A watch dial of brass, 1.7 g, is held to its movement by two of these, opposite each other 13 mm from the centre. Measured from the main plate's front face, the dial's back must stand 0.95 mm in front; behind the face, a 0.9 mm hole runs into the 3 mm plate, and the tip of an M0.6 screw presses on the foot from the side at a depth of 2.2 mm. The date ring turns close by, out to a radius of 12.3 mm, and the casing ring begins at 14.25 mm. The dial must stay put in a 1 m fall. Two per watch come to 400,000 a year.

The foot has to set a distance as well as hold, so it is a stepped pin, turned from brass C260 bar in one chucking. Brass takes solder well and matches the dial.

The front part is 1.1 mm across and exactly 0.95 mm long. One end is soldered to the dial. The other forms a shoulder 0.1 mm wide round the plate's hole, so the dial's height does not depend on the screw. It clears the date ring by 0.15 mm.

The shank is 0.87 mm for an easy fit in the 0.9 mm hole. It is 2.8 mm long, which carries it 0.3 mm past the edge of the screw while it stays 0.2 mm inside the plate's back.

The solder joint is under 1 mm² in area, so it is what the fall test must prove.

CAD program (FreeCAD, mm):

```python
"""Dial foot."""

import FreeCAD as App
import Part
from FreeCAD import Vector

DIAL_Z = -0.95
PLAY = 0.03
FOOT = 0.9
FOOT_STEPS = [(1.1, DIAL_Z, 0), (FOOT - PLAY, 0, 2.8)]


def rounds(steps):
    cylinders = [
        Part.makeCylinder(d / 2, end - start, Vector(0, 0, start))
        for d, start, end in steps
    ]
    return cylinders[0].multiFuse(cylinders[1:]).removeSplitter()


result = rounds(FOOT_STEPS)
Part.show(result)
```
